- Ties the two sides of a robot's upper arm together at mid-length and joins the plates that meet there.
- The sides are 47 mm apart inside and 5 mm thick. Each is two plates, end to end with a 0.6 mm gap.
- Each plate has a through mortise for this piece, 13.5 mm from mid-arm, 6.4 mm long and 6.2 high; crush ribs 2 mm wide narrow its length to 5.92.
- A 3 mm cover lies over each seam. Its 2.2 × 13 screws run into this piece through the mortises, and must pull the plates tight.
- Two of these sit one above the other, mid-planes 13 mm apart.
- Other parts sweep out to 31 mm from each joint; the joints are 110 mm apart.
- Bending at mid-arm: 0.4 N m held, up to 1.08 with the fingertips blocked.
- Every gram loads the shoulder motor. 100 a year.

This piece sets the arm's length, so it has to lock four plates and weigh little. Each corner gets a 6 × 6 mm tenon that presses into the mortise's ribs by 0.08 mm, leaving no play along the arm. With the two braces 13 mm apart, 1.08 N m becomes 1080 / 13 = 83 N. Even if one side took it all, that is 83 / (2 × 4.3) = 9.7 MPa where a tenon, less its 0.5 mm lead-in, bears on its rib.

The tenons stop 0.2 mm short of the plates' outer faces. The cover screws therefore clamp the plates against the brace's shoulders and don't bottom on the tenons. Their pilots are 1.7 mm and 11.5 mm deep.

The body is 35 × 47 × 6 mm. An 18 × 13 mm window and an 8 mm deep notch in each side turn it into a ladder. I print it flat in PETG with light infill, so the layers run through the tenons.

The model, in CadQuery:

```python
"""Arm brace."""

import cadquery as cq

EDGE = 0.4
LEAD_IN = 0.5
FIT = 0.2
SMALL_PILOT = 1.7
TENON_W = 6
BRACE_PILOT_L = 11.5
ARM_IN = 23.5
ARM_T = 5
ARM_OUT = ARM_IN + ARM_T
BRACE_T = 6
ARM_PITCH = 27
ARM_BRACE_L, ARM_WINDOW_L, ARM_WINDOW_W, ARM_NOTCH = 35, 18, 13, 8

ARM_REACH = ARM_OUT - FIT
length = ARM_BRACE_L
half_width = ARM_IN
reach = ARM_REACH
pitch = ARM_PITCH
window_l = ARM_WINDOW_L
window_w = ARM_WINDOW_W
notch = ARM_NOTCH

# Only the outer outline is chamfered, so the window is cut afterwards
window = cq.Workplane("XY").rect(window_l, window_w).extrude(BRACE_T)
ladder = (
    cq.Workplane("XY")
    .rect(length, 2 * half_width)
    .extrude(BRACE_T)
    .rarray(1, 2 * half_width, 1, 2)
    .rect(window_l, 2 * notch)
    .cutThruAll()
    .faces("|Z")
    .edges()
    .chamfer(EDGE)
    .cut(window)
)

# Tenons
tenons = (
    cq.Workplane("XY")
    .rarray(pitch, 1, 2, 1)
    .rect(TENON_W, 2 * reach)
    .extrude(BRACE_T)
)
ladder = ladder.union(tenons).faces("<Y or >Y").edges().chamfer(LEAD_IN)

# Pilot holes in the tenon ends
pilots = (
    cq.Workplane("XZ", origin=(0, reach, BRACE_T / 2))
    .rarray(pitch, 1, 2, 1)
    .circle(SMALL_PILOT / 2)
    .extrude(BRACE_PILOT_L)
)
result = ladder.cut(pilots).cut(pilots.mirror("XZ"))
```
